Each battery bay of an eight-sided drone hub needs a cover that lets cooling air through and comes off at every battery change.

Distances are from the hub's axis; the bay's middle is 0°.

- The bay is 176 mm high, between two plates.
- At each side stands a flat block face, 557 mm from the axis and square to an arm at ±22.5°. It reaches 44 mm either side of the arm's centre line.
- Each face has an M5 thread at mid-height, 37 mm from that line, for a captive hand screw.
- Two round collars of 30 mm radius on the arm's line, 55 mm above and below mid-height, must stay clear.
- The battery ends 526 mm from the axis.
- One bay also carries a marker strip on two M4 screws, 120 mm either side of the middle and 78 mm above mid-height.
- At least a quarter of the cover is open, but nothing 12.5 mm thick may enter.
- Outdoor use; 320 a year.

The two block faces lean 22.5° each way from the bay's middle, so the cover is a flat face with a narrow flange bent 22.5° at each end. 5052 sheet of 1.52 mm takes those bends at a 1.6 mm inside radius, and one laser cut makes every hole first.

- The height is 175 mm, half a millimetre clear of each plate.
- The flanges stop 31 mm from the arm's line, 1 mm short of the collars. The bends lie at 46 mm, just past the block's edge, so the flanges sit flat.
- The middle face stands 532 mm from the axis, about 6 mm clear of the battery.
- Air passes through 226 hexagons, 10 mm across flats and 15 mm apart. They open about 30% of the panel and stop a 12.5 mm probe.
- Every panel has the two 4.5 mm strip holes, so any of them fits any bay.

CAD program (FreeCAD, mm):

```python
"""Side panel."""

import math
import FreeCAD as App
import Part
from FreeCAD import Vector

ARMS = 8
ARM_STEP = 360 / ARMS
CLEAR = {4: 4.5, 5: 5.5, 6: 6.6, 8: 9, 10: 11}
ROOT_FACE = 557
PANEL_T, PANEL_H, PANEL_BEND_R = 1.52, 175, 1.6
PANEL_EDGE_Y, PANEL_SCREW_Y, PANEL_KNEE_Y = 31, 37, 46
MESH_AF, MESH_PITCH, MESH_ROWS, MESH_COLUMNS = 10, 15, 11, 21
STRIP_SCREW_Y = 120
STRIP_SCREW_Z = 78
SIDES = (1, -1)


def turned(point, angle):
    return App.Rotation(Vector(0, 0, 1), angle).multVec(Vector(*point))


PANEL_KNEE = turned((ROOT_FACE, PANEL_KNEE_Y, 0), -ARM_STEP / 2)


def prism(corners, height):
    """A solid through (x, y) or (x, y, radius) corners, centred on z = 0."""
    points = [Vector(c[0], c[1], -height / 2) for c in corners]
    face = Part.Face(Part.makePolygon(points + points[:1]))
    solid = face.extrude(Vector(0, 0, height))
    for x, y, r in (c for c in corners if len(c) == 3):
        edges = [e for e in solid.Edges if (e.CenterOfMass - Vector(x, y, 0)).Length < 0.01]
        solid = solid.makeFillet(r, edges)
    return solid


def mesh_holes():
    rise = MESH_PITCH * math.sin(math.radians(60))
    return [((i - (MESH_COLUMNS - 1 - row % 2) / 2) * MESH_PITCH, (row - MESH_ROWS // 2) * rise)
            for row in range(MESH_ROWS) for i in range(MESH_COLUMNS - row % 2)]


def skin(lift):
    knee_y = PANEL_KNEE_Y + lift * math.tan(math.radians(ARM_STEP / 4))
    edge, knee = (turned((ROOT_FACE + lift, y, 0), -ARM_STEP / 2) for y in (PANEL_EDGE_Y, knee_y))
    return [(edge.x, edge.y), (knee.x, knee.y, PANEL_BEND_R + lift),
            (knee.x, -knee.y, PANEL_BEND_R + lift), (edge.x, -edge.y)]


# Hexagonal mesh cell along x, with corners up and down
cell_r = MESH_AF / 2 / math.cos(math.radians(30))
cell_points = [Vector(-2 * PANEL_T, cell_r * math.cos(math.radians(a)), cell_r * math.sin(math.radians(a)))
               for a in range(30, 390, 60)]
cell = Part.Face(Part.makePolygon(cell_points + cell_points[:1])).extrude(Vector(4 * PANEL_T, 0, 0))

panel = prism(skin(PANEL_T) + skin(0)[::-1], PANEL_H)

holes = [cell.translated(Vector(PANEL_KNEE.x, y, z)) for y, z in mesh_holes()]
for s in SIDES:
    holes.append(Part.makeCylinder(CLEAR[4] / 2, 4 * PANEL_T,
                                   Vector(PANEL_KNEE.x - 2 * PANEL_T, s * STRIP_SCREW_Y, STRIP_SCREW_Z),
                                   Vector(1, 0, 0)))
    holes.append(Part.makeCylinder(CLEAR[5] / 2, 4 * PANEL_T,
                                   turned((ROOT_FACE - PANEL_T, s * PANEL_SCREW_Y, 0), -s * ARM_STEP / 2),
                                   turned((1, 0, 0), -s * ARM_STEP / 2)))

result = panel.cut(holes)
Part.show(result)
```
